Two of these rods, with a thicker one above, clamp the iron sections of a forklift's hydraulic valve together. Pulsing oil tries to part the joints, and the clamp must not fade as the faces bed in.

- Clamping force: 15 kN per rod, set by torque on a nut at each end.
- Distance between the nuts' seats: 225.5 mm.
- Holes through the sections: 8.5 mm diameter. Spot faces for the nuts: 18 mm.
- Nuts are bought in standard inch sizes.
- Each end may stand at most 12 mm beyond its seat.
- Outdoors, painted with the valve.
- 4,000 a year.

An 8.5 mm hole takes a 5/16 inch rod, 7.94 mm, with 0.56 mm to spare. The fine 24-pitch thread has a stress area of 37.4 mm², so 15 kN means about 400 MPa. Mild steel would yield; quenched and tempered 42CrMo4 holds it with a good margin.

The rod is drawn bar at stock diameter, with no turned shank. At 15 kN it stretches about 0.33 mm over its grip, so 0.02 mm of bedding-in costs only 6% of the clamp.

Its length is 243.9 mm: the grip, a 6.7 mm nut at each end, and 2.5 mm of rod beyond each nut. Threads are cut 20 mm long on the lathe, which carries them about 11 mm inside the nut's seat, so the nut can't run out of thread. Both ends have a 0.7 mm chamfer to start the nuts.

The part in CadQuery (millimetres):

```python
"""Lower rod."""

import cadquery as cq

UNF_5_16 = (7.938, 1.058, 6.9)
SECTIONS, PITCH = 4, 40
HALF = PITCH / 2
INLET_HALF = 19.5
INLET_X = -HALF - INLET_HALF
INLET_NUT_X = -14
COVER_X = (SECTIONS - 1) * PITCH + HALF
COVER_NUT_X = 32
LOWER_NUT = (12.7, 6.7)
ROD_PROUD = 2.5
GRIP = (INLET_X + INLET_NUT_X, COVER_X + COVER_NUT_X)


def rod_length(nut_size):
    return GRIP[1] - GRIP[0] + 2 * (nut_size[1] + ROD_PROUD)


thread = UNF_5_16
nut_size = LOWER_NUT

result = (
    cq.Workplane("XY")
    .circle(thread[0] / 2)
    .extrude(rod_length(nut_size) / 2, both=True)
    .faces("<Z or >Z")
    .edges()
    .chamfer(0.7)
)
```
